Two of these close the ends of each lamp's shade, so we need 6,000 a year.

Datum is the shade's end plane. The shade is a 1 mm aluminium tube, 49 mm outside, with an 80° gap along its whole length. Three tabs, each about 6 mm wide, are cut in its end. After the cap is on, they are bent outward from 4.4 mm behind the end plane. Their tips then reach 26.4 mm from the axis, about 1 mm behind that plane. They must find something to hook behind, and must not show. Epoxy for 150 °C between cap and shade keeps the cap from turning.

Users take hold of the shade here to aim it, so no sharp edge may be exposed. Bulbs of 25 W burn inside, and the cap gets warm. Keep it light, as it hangs at the end of a long arm. It may stand out up to 25 mm past the shade.

The tabs need a hollow rim with an edge turned back towards the shade. I spin the cap from 0.5 mm aluminium 5052. The return is an undercut, so the mandrel is split to come out; at this number that is cheaper than a set of press tools.

The cap is 55 mm across and 8 mm deep. A flat middle runs into a dome of 30 mm radius, which rests on the shade's end and sets the depth. The rim then rolls round and comes back to a collar of 49.3 mm bore, 0.15 mm clear of the shade all round. Inside, the rim reaches 27 mm from the axis, enough for tabs that reach 26.4 mm.

The tight bends have an inside radius of 1 mm, two thicknesses, so the sheet does not crack. The rolled rim is also what the fingers touch first. But the collar's cut edge lies bare 2.7 mm behind it, and in the shade's gap nothing backs it. Left square, that edge is sharp, which the brief forbids. So I round both its corners to 0.2 mm, all the way round, before the cap is painted.

The model, in CadQuery:

```python
"""End cap. z = 0 is the outside of its flat middle, 2.1 mm beyond the shade's end plane; z runs towards the shade."""

from math import cos, radians, sin, tan
import cadquery as cq

SHADE_R = 24.5
CAP_D, CAP_T, CAP_H, CAP_PLAY = 55, 0.5, 8, 0.15
DOME_R, DOME_ANGLE, RIM_R, RIM_RETURN = 30, 23, 1.25, 5
EDGE_R = 0.2  # both corners of the collar's cut edge, which fingers can reach
CAP_FLAT = (CAP_D - CAP_T) / 2 - RIM_R - (DOME_R - RIM_R) * sin(radians(DOME_ANGLE))


def polar(centre, radius, angle):
    """Point at an angle on a circle."""
    return (
        centre[0] + radius * cos(radians(angle)),
        centre[1] + radius * sin(radians(angle)),
    )


def arc(centre, radius, start, end):
    """Middle and end point of an arc."""
    return polar(centre, radius, (start + end) / 2), polar(centre, radius, end)


def cap_profile():
    """Section of the cap's wall as (radius, height): face, dome, rim, return and collar."""
    collar = SHADE_R + CAP_PLAY + CAP_T / 2
    half = CAP_T / 2

    # Angles on the arcs where the dome meets the rim and the rim meets the return
    dome_end = DOME_ANGLE - 90
    rim_end = 90 - RIM_RETURN
    neck_start = rim_end + 180

    # Arc centres
    dome = (CAP_FLAT, half + DOME_R)
    rim = polar(dome, DOME_R - RIM_R, dome_end)
    back = polar(rim, RIM_R, rim_end)
    run = back[0] - collar - RIM_R * (1 - sin(radians(RIM_RETURN)))
    neck = polar(
        (back[0] - run, back[1] + run * tan(radians(RIM_RETURN))), RIM_R, rim_end
    )

    return (
        cq.Workplane("XZ")
        # outside of the wall
        .moveTo(0, 0)
        .lineTo(CAP_FLAT, 0)
        .threePointArc(*arc(dome, DOME_R + half, -90, dome_end))
        .threePointArc(*arc(rim, RIM_R + half, dome_end, rim_end))
        .lineTo(*polar(neck, RIM_R - half, neck_start))
        .threePointArc(*arc(neck, RIM_R - half, neck_start, 180))
        .lineTo(collar + half, CAP_H - EDGE_R)
        # rounded edge of the collar
        .threePointArc(*arc((collar + half - EDGE_R, CAP_H - EDGE_R), EDGE_R, 0, 90))
        .lineTo(collar - half + EDGE_R, CAP_H)
        .threePointArc(*arc((collar - half + EDGE_R, CAP_H - EDGE_R), EDGE_R, 90, 180))
        # inside of the wall
        .lineTo(*polar(neck, RIM_R + half, 180))
        .threePointArc(*arc(neck, RIM_R + half, 180, neck_start))
        .lineTo(*polar(rim, RIM_R - half, rim_end))
        .threePointArc(*arc(rim, RIM_R - half, rim_end, dome_end))
        .threePointArc(*arc(dome, DOME_R - half, dome_end, -90))
        .lineTo(0, CAP_T)
        .close()
    )


result = cap_profile().revolve(360, (0, 0, 0), (0, 1, 0))
```
